A steering servo's second gear stands over a fixed cap, 7.2 mm across and 4.6 high above the deck, and its wheel must reach down round that cap to mesh at 4:1 with a 12-tooth pinion (module 0.3, shift +0.4) whose teeth lie 1.4 to 3.55 mm above the deck on 9 mm centres. On that pinion's axis a 16.3 mm wheel turns below 1.4 mm, a 7.6 mm pinion begins at 3.6 and a 14.8 mm wheel at 6.9. The wheel is pressed on its own pinion's hardened shank, 3.02 mm across, above the cap, and carries 0.15 N m at stall; 20,000 a year, running in grease.

The teeth have to lie low and the hub high, so the wheel is a bell. Its bore of 7.8 mm leaves 0.3 round the cap. Outside it is 9.8 mm, a 1 mm wall that passes the 7.6 mm pinion with another 0.3.

At the rim are 48 teeth, 1.2 mm wide and 14.76 across, with half a millimetre to the gears above and below. The roof is 1.6 mm thick, which gives the press on the shank its length, and the bell is 4.5 mm high in all.

Tooth force is only 150 / 7.2 = 21 N, but I estimate 1,070 MPa on the flanks, beyond brass. Quenching so thin a bell after cutting would risk warping it. I turn it from bar of 42CrMo4 that is already tempered, hollow it in a second set-up and hob it last. The inner corner under the roof and the foot of the bell outside have 0.2 mm fillets.

The part in build123d (millimetres):

```python
"""Second wheel. A bell that reaches down over the cap of the deck.

It is drawn upright from the underside of its toothed rim: z = 0 lies 1.9 above the deck. Heights named _Z count from the servo's underside.
"""

from math import acos, cos, pi, radians, sin, tan
from build123d import *

CUT = Mode.SUBTRACT
ON_FLOOR = (Align.CENTER, Align.CENTER, Align.MIN)
DECK_Z = 18.4
STAGE_2 = (0.3, 12, 48, 0.4, 0.04)
PRESSURE_ANGLE = 20


def wheel_of(stage):
    return stage[0], stage[2], -stage[3], stage[4]


def tip_d(gear):
    module, count, shift, _ = gear
    return module * (count + 2 + 2 * shift)


SHANK_FILLET = 0.2
BORE_LEAD = 0.25
THRUST = 0.15
FILM = 0.05
FACE_GAP = 0.5
THRUST_PAD_Z = DECK_Z + 0.1
WHEEL_1_FACE = 1.1
WHEEL_2_FACE, WHEEL_2_BORE = 1.2, 3
WHEEL_3_Z = 25.3
WHEEL_1_Z = THRUST_PAD_Z + FILM + THRUST
WHEEL_2_Z = WHEEL_1_Z + WHEEL_1_FACE + FACE_GAP
BELL_D, BELL_BORE, BELL_H, BELL_ROOF = 9.8, 7.8, WHEEL_3_Z - FACE_GAP - WHEEL_2_Z, 1.6


def polar(r, angle):
    return r * cos(angle), r * sin(angle)


def teeth(gear):
    """The outline of an involute spur gear with rounded roots, with a tooth on +X."""
    module, count, shift, thinning = gear
    angle = radians(PRESSURE_ANGLE)
    base, tip = module * count / 2 * cos(angle), tip_d(gear) / 2
    root = tip - 2.25 * module
    half = (pi / 2 + 2 * shift * tan(angle) - thinning / module) / count + tan(angle) - angle
    start = max(root + 0.25 * module, base)
    radii = [start + (tip - start) * (k / 4) ** 1.5 for k in range(5)]
    flank = [(r, half - tan(acos(min(base / r, 1))) + acos(min(base / r, 1))) for r in radii]
    foot, land, step = flank[0][1], flank[-1][1], 2 * pi / count
    with BuildLine() as tooth:
        for side in (-1, 1):
            for part in (flank[:3], flank[2:]):
                ThreePointArc(*[polar(r, side * a) for r, a in part])
        ThreePointArc(polar(tip, -land), (tip, 0), polar(tip, land))
        ThreePointArc(polar(start, foot), polar(root, step / 2), polar(start, step - foot))
    return Face(Wire([edge.rotate(Axis.Z, k * 360 / count) for k in range(count) for edge in tooth.edges()]))


with BuildPart() as wheel:
    extrude(teeth(wheel_of(STAGE_2)), WHEEL_2_FACE, dir=(0, 0, 1))
    Cylinder(BELL_D / 2, BELL_H, align=ON_FLOOR)
    Cylinder(BELL_BORE / 2, BELL_H - BELL_ROOF, align=ON_FLOOR, mode=CUT)
    Hole(WHEEL_2_BORE / 2)

    def circle(d, z):
        return [e for e in wheel.edges().filter_by(GeomType.CIRCLE) if abs(e.radius - d / 2) + abs(e.arc_center.Z - z) < 0.01]

    fillet(circle(BELL_D, WHEEL_2_FACE) + circle(BELL_BORE, BELL_H - BELL_ROOF), SHANK_FILLET)
    chamfer(circle(BELL_D, BELL_H) + circle(BELL_BORE, 0) + circle(WHEEL_2_BORE, BELL_H), BORE_LEAD)

result = wheel.part
```
